This pin ends the swing of a robot's turret. It stands in the iron base, and a hardened hook on the turret catches it from either side.

Heights are from the mouth of its hole. The hole is 50 mm H7 and 80 deep, and an M10 set screw presses on the pin from the side, 64 below the mouth. The hook bears on it from 74 upward, and the hook's stem passes at 99, so nothing may stand higher.

At the drive's peak torque the hook pushes with 41.5 kN, and the pin must spring back from that. If the loaded arm overruns at 90 deg/s, about 5 kJ have to go somewhere: the pin may be spoilt, but hook and base may not. A fitter then changes it from above. Spatter and damp reach it. Plan for 1,500 a year, plus spares.

A pin that must first spring and then give way wants a tough steel of known, moderate yield. The hook bears about 83 mm above the hole, so the peak load bends the pin with 41.5 kN × 0.083 m = 3,440 N m. Over the 12,270 mm³ of a 50 mm round that is 281 MPa.

S235 would already yield there. A hardened steel would not bend in an overrun, and would pass the blow on to the base. S355, which yields at 335 MPa in this thickness, holds the peak, and bends fully at about 335 × 50³ / 6 / 83 = 84 kN.

It is turned from bar in two chuckings and zinc plated. At 0.04 mm under the bore it slides out by hand once the screw is loose. It fills the hole's 80 mm and stands 94 mm high, 5 below the hook's stem. The foot has a slight lead-in, and the top a 3 mm chamfer.

The part in CadQuery (millimetres):

```python
"""Stop pin."""

import cadquery as cq


def free(d):
    """The diameter of a pin that slides into an H7 hole of this size: 0.04 mm under it."""
    return d - PLAY


PLAY = 0.04
STOP_PIN_D = 50
STOP_PIN_SUNK = 80
STOP_PIN_HIGH = 94
STOP_PIN = [(0, -STOP_PIN_SUNK), (STOP_PIN_D / 2 - 1, -STOP_PIN_SUNK), (free(STOP_PIN_D) / 2, 2 - STOP_PIN_SUNK), (free(STOP_PIN_D) / 2, STOP_PIN_HIGH - 3),
            (STOP_PIN_D / 2 - 3, STOP_PIN_HIGH), (0, STOP_PIN_HIGH)]

result = cq.Workplane("XZ").polyline(STOP_PIN).close().revolve(360, (0, 0, 0), (0, 1, 0))
```
